- Use: the first link of a folding lamp arm on a machine tool, between two hinge eyes.
- Hinges: 394 mm apart, centre to centre.
- Eyes: each has a shoulder 28 mm from its hinge's centre, 19 mm across. From there a round spigot, 15.94 mm across and 20 long, points toward the other eye.
- The outside should run on flush from the shoulders.
- Load: a second link and a lamp of up to 1 kg, 690 mm out in all; 10 N m of bending at the worse end.
- The eyes must not turn or pull out.
- Indoors; dust, and hands that move it.
- 60 a year.

Bending, in any direction as the arm is turned, asks for a tube. Drawn steel tube of 19 x 2 mm matches the shoulders' diameter, so the joints are flush.

The length follows from the hinges: 394 - 2 x 28 = 338 mm, faced square at both ends. Each end is bored to 16 mm, 21 deep. This trues the drawn bore of 15, leaves 0.06 for retaining compound round the spigot, and keeps 1 mm of room behind its tip, so the eye seats on its shoulder.

The bored end is the weakest section, 19 outside and 16 inside, with a section modulus of 335 mm³: 10 000 / 335 = 30 N/mm². S355 carries more than ten times that, so stiffness and a good grip decide the size. The outside is painted; the bores stay bare for the adhesive.

CAD program (FreeCAD, mm):

```python
"""Lower arm. z runs along the tube from one end face, which lies 28 mm from its hinge's centre."""

import FreeCAD as App
import Part
from FreeCAD import Vector

FLIP = App.Placement(Vector(0, 0, 0), App.Rotation(Vector(1, 0, 0), 180))
ARM_D = 19
EYE_NECK = 28
ARM_WALL, ARM_BORE, ARM_SEAT = 2, 16, 21
LOWER_ARM_LONG = 394


def holes(shape, places, d, depth):
    """Round holes that start at each place and run down its z."""
    hole = Part.makeCylinder(d / 2, depth, Vector(0, 0, -depth))
    return shape.cut([hole.transformed(p.toMatrix()) for p in places])


def make_ring(inside, outside, high):
    """A plain tube that stands on z = 0."""
    ring = Part.makeCylinder(outside / 2, high)
    return ring.cut(Part.makeCylinder(inside / 2, high))


centres = LOWER_ARM_LONG

long = centres - 2 * EYE_NECK
tube = make_ring(ARM_D - 2 * ARM_WALL, ARM_D, long)
top = App.Placement(Vector(0, 0, long), App.Rotation())
tube = holes(tube, [FLIP, top], ARM_BORE, ARM_SEAT)

result = tube
Part.show(result)
```
